The cabinet on our vehicle has a welded frame, and this is its front member. The same part is used at the bottom and, turned over, at the top.

The datum is the middle of its outer edge, where the cabinet's front meets the floor sheet. The front is 424 mm wide between corners. The side members turn back there, with 107.5° inside the corner. M6 bolts come up through the floor at x = ±140, 17 mm in from the front. At the top, locating pins for the hood screw into the same places.

A 1.5 mm front panel lies behind the member. Its 3.3 mm holes are at x = −191, 0 and 191, 21 mm from the datum edge. Someone may lean on the middle with 300 N. The air is warm, damp and slightly acid. We need 40 a year.

The rail needs one face for the floor bolts and one for the panel, so an angle section suits it. I take 30 × 30 × 3 in 6063-T6, which welds well and does not rust behind the panel.

It is sawn 424 mm long on the outer edge, with both ends mitred at 36.25°, half the turn of the corner. The side members are cut to match.

The lying leg has two 8.8 mm holes for pressed-in M6 nuts, since nobody can hold a loose nut inside a closed cabinet. At 17 mm in, the nut sits midway between the upright leg and the free edge. The upright leg has three 3.3 mm rivet holes that match the panel's.

Leaning with 300 N gives 32 N m in the middle. An angle loaded along one leg also bends sideways, so the stress there reaches about 69 MPa, allowing for the rivet hole and with no help from the panel. 6063-T6 yields at about 170 MPa, so the rail holds. The ends, softened by welding, see less bending.

The model, in CadQuery:

```python
"""Front rail."""

import math
import cadquery as cq

ANGLE, ANGLE_WALL = 30, 3
RIVET_HOLE = 3.3
CLINCH_HOLE = {5: 6.4, 6: 8.8}
HALF, CABINET_DEPTH, SLANT = 305, 295, 17.5
NOSE = HALF - CABINET_DEPTH * math.tan(math.radians(SLANT))
NOSE_MITRE = (90 - SLANT) / 2
BOLT_IN = 17
NOSE_BOLTS = (-140, 140)
RIVET_IN = 21
FRONT_RIVETS = (RIVET_IN - NOSE, 0, NOSE - RIVET_IN)


def mitred(length, mitres, width):
    """Plan of a bar: full length on its outer edge, y = 0."""
    start, end = (width * math.tan(math.radians(m)) for m in mitres)
    return cq.Workplane("XY").polyline(
        [(-length / 2, 0), (length / 2, 0), (length / 2 - end, width), (start - length / 2, width)]
    ).close()


length = 2 * NOSE
mitres = (NOSE_MITRE, NOSE_MITRE)
flat = [(x, BOLT_IN) for x in NOSE_BOLTS]
upright = [(x, RIVET_IN) for x in FRONT_RIVETS]

inside = (
    cq.Workplane("XY")
    .box(length, ANGLE, ANGLE, centered=(True, False, False))
    .translate((0, ANGLE_WALL, ANGLE_WALL))
)

result = (
    mitred(length, mitres, ANGLE)
    .extrude(ANGLE)
    .cut(inside)
    .copyWorkplane(cq.Workplane("XY"))
    .pushPoints(flat)
    .circle(CLINCH_HOLE[6] / 2)
    .cutBlind(ANGLE_WALL)
    .copyWorkplane(cq.Workplane("XZ"))
    .pushPoints(upright)
    .circle(RIVET_HOLE / 2)
    .cutBlind(-ANGLE_WALL)
)
```
